- Backbone of a vertical axis with 100 mm stroke: carries rail, belt and motor, and shields them from glue. 300 a year.
- Datum: back face, middle of width, lower end; x forward, y across, z up.
- Behind: a saddle with M4 threads at y ±30.5, z 110 and 180. Through y ±5, z 143 a key must reach two screws further back.
- NEMA 23 motor on the back face, axis y 10.5, z 250. Belt idler 213 below it.
- One 15 mm guide rail, 206 long, M3 every 40, at y −17, centred at z 124, seat at x 19.
- Spring post, M4, at y 29, z 282.
- Idler fork: two M4 screws at y 5.5 and 15.5, z 11. Home sensor: two M3 screws at y 8.5, z 169.5 and 186.5, and a 7 mm hole for its cable at y 6, z 212.
- Two stop blocks meet the slide's buffers. They stand at the height of the rail's seat, beyond its ends: two M4 screws each, at y −21 and −13, z 9 and 239.
- Ends closed by plates with M3 screws. The slide's arms pass out sideways in front of x 56; rubber strips 1.5 mm thick seal there.
- Load: slide, holder and payload 41 N, of which about 30 N acts at x 127; belt thrust 60 N, peak 120 N.

Everything here lines up along the travel, so I make the housing an extruded channel, 82 mm wide, 43 deep and 288 long. At 300 a year the die is worth it, since milling this trough from solid would waste most of the block.

The floor has three levels. The rail stands on a land 19 mm high, which brings its ball blocks up to the slide. Next to it a 34 mm trough, with a 6 mm floor, takes belt, idler and sensor. At both edges the floor is 13 mm thick; the saddle's screws pass there, and the spring post gets its thread there.

Side walls of 6.5 mm stiffen the channel and leave room for M3 threads, 11 mm deep, in each end. Their front inner edges are stepped by 1.5 × 6 mm, as seats for the rubber strips.

Two 4.5 mm holes at z 143 let the key through. The motor's pilot bore goes right through, and its threads go in 10 mm deep from the back.

The model, in CadQuery:

```python
"""Z housing. Extruded channel.

Unlike in the brief, the origin lies where the motor's axis meets the back face; x runs down, y across and z forward.
Z_REAR, Z_BOTTOM and their like are places in the machine, where the back face lies at 146 and the lower end at 300.
"""

import cadquery as cq

BOTH = (-1, 1)
CLEAR = {3: 3.4, 4: 4.5, 5: 5.5, 6: 6.6, 8: 9}
MOTOR_HOLES = 47.14
MOTOR_PILOT = 38.1
MOTOR_THREAD = 10
TROUGH_Z = 6
CARRIAGE_Z = 35
FORK_SCREWS = [(26, -5), (26, 5)]
ANCHOR_SCREWS = [(-5, 4.5), (5, 4.5)]
SENSOR_Y = -2
SENSOR_LEAD_Y = -4.5
SENSOR_HOLE = 7
OVERTRAVEL = 4  # from each end of the working stroke, where the home sensor or the soft limit lies, to the buffer's first touch
BUFFER_L = 10
STOP_BLOCK, STOP_SCREWS = (14, 16, 23), 8
MINI_15 = dict(pitch=40, top=16)  # mini rail 15: pitch of its screws, and height from its seat to the top of its blocks
Z_DRIVE = dict(guide=MINI_15, rails=(-27.5,), rail_l=206, centres=213, at=100, ends=(-24 - OVERTRAVEL, 76 + OVERTRAVEL),
               home=0, lead=38, half=44, stops=(0, 1))
X_SEAT_Z = 438.5
Z_REAR = 146
Z_FRONT = 189
Z_HALF = 41
Z_WALL = 6.5
Z_BOTTOM = 300
Z_TOP = 588
Z_BELT_Y, Z_MOTOR_Z, Z_BOSS = 10.5, 550, 13
Z_END_SCREWS = [(x, s * (Z_HALF - Z_WALL / 2)) for x in (153, 180) for s in BOTH]
Z_MOUNT_SCREWS = [(s * 30.5, z) for s in BOTH for z in (410, 480)]
KEY_HOLES = [(y, X_SEAT_Z + z) for y, z in ANCHOR_SCREWS]  # with Z at its foot a key passes housing and saddle, and frees the X belt's anchor
LIP_T = 1.5
LIP_SEAT = 6
SPRING_Y = 29
SPRING_Z = (388, 582)


def rail_holes(drive):
    """Places of a rail's screws, from its middle."""
    pitch = drive["guide"]["pitch"]
    count = (drive["rail_l"] - 10) // pitch + 1
    return [(k - (count - 1) / 2) * pitch for k in range(count)]


def seat_z(drive):
    return CARRIAGE_Z - drive["guide"]["top"]


def rail_x(drive):
    return drive["at"] + sum(drive["ends"]) / 2


def rail_screws(drive):
    return [(rail_x(drive) + x, y) for y in drive["rails"] for x in rail_holes(drive)]


def sensor_x(drive):
    return drive["at"] + drive["ends"][drive["home"]]


def stop_blocks(drive):
    reach = drive["half"] + BUFFER_L + STOP_BLOCK[0] / 2
    return [(drive["at"] + drive["ends"][k] + BOTH[k] * reach, drive["rails"][0]) for k in drive["stops"]]


def stop_screws(drive):
    return [(x, y + s * STOP_SCREWS / 2) for x, y in stop_blocks(drive) for s in BOTH]


def drive_seats(body, drive):
    """Holes in a bed for motor (NEMA 23 mount), rails, stop blocks, idler fork and sensor."""
    return (
        body.copyWorkplane(cq.Workplane("XY"))
        .pushPoints([(0, 0)]).circle((MOTOR_PILOT + 0.1) / 2).cutBlind(CARRIAGE_Z)
        .rarray(MOTOR_HOLES, MOTOR_HOLES, 2, 2).circle(4 / 2).cutBlind(MOTOR_THREAD)
        .pushPoints([(drive["centres"] + x, y) for x, y in FORK_SCREWS]).circle(4 / 2).cutBlind(TROUGH_Z)
        .pushPoints([(sensor_x(drive) + s * 17 / 2, SENSOR_Y) for s in BOTH]).circle(3 / 2).cutBlind(TROUGH_Z)
        .pushPoints([(drive["lead"], SENSOR_LEAD_Y)]).circle(SENSOR_HOLE / 2).cutBlind(TROUGH_Z)
        .copyWorkplane(cq.Workplane("XY", origin=(0, 0, seat_z(drive))))
        .pushPoints(rail_screws(drive)).circle(3 / 2).cutBlind(-9)
        .pushPoints(stop_screws(drive)).circle(4 / 2).cutBlind(-10)
    )


depth, inner, seat = Z_FRONT - Z_REAR, Z_HALF - Z_WALL, seat_z(Z_DRIVE)
wall = [(Z_HALF, 0), (Z_HALF, 7), (Z_HALF - 0.6, 8), (Z_HALF, 9), (Z_HALF, 16.5), (Z_HALF - 2.5, 16.5), (Z_HALF - 2.5, 20), (Z_HALF, 20),
        (Z_HALF, 30), (Z_HALF - 0.6, 31), (Z_HALF, 32), (Z_HALF, depth), (inner + LIP_T, depth), (inner + LIP_T, depth - LIP_SEAT), (inner, depth - LIP_SEAT)]
floor = [(inner, Z_BOSS), (26, Z_BOSS), (26, TROUGH_Z), (-8, TROUGH_Z), (-8, seat), (-26, seat), (-26, Z_BOSS), (-inner, Z_BOSS)]

housing = (
    cq.Workplane("YZ", origin=(Z_MOTOR_Z - Z_TOP, -Z_BELT_Y, 0))
    .polyline([*wall, *floor, *[(-y, z) for y, z in reversed(wall)]])
    .close()
    .extrude(Z_TOP - Z_BOTTOM)
    .edges("|X").edges("<Y or >Y").edges("<Z or >Z")
    .fillet(1)
)
housing = drive_seats(housing, Z_DRIVE)
housing = (
    housing.copyWorkplane(cq.Workplane("XY"))
    .pushPoints([(Z_MOTOR_Z - z, y - Z_BELT_Y) for y, z in Z_MOUNT_SCREWS + KEY_HOLES])
    .circle(CLEAR[4] / 2)
    .cutBlind(Z_BOSS)
    .pushPoints([(Z_MOTOR_Z - SPRING_Z[1], SPRING_Y - Z_BELT_Y)])
    .circle(4 / 2)
    .cutBlind(Z_BOSS)
)
for z, length in ((Z_TOP, 11), (Z_BOTTOM, -11)):
    housing = (
        housing.copyWorkplane(cq.Workplane("YZ", origin=(Z_MOTOR_Z - z, -Z_BELT_Y, 0)))
        .pushPoints([(y, x - Z_REAR) for x, y in Z_END_SCREWS])
        .circle(3 / 2)
        .cutBlind(length)
    )

result = housing
```
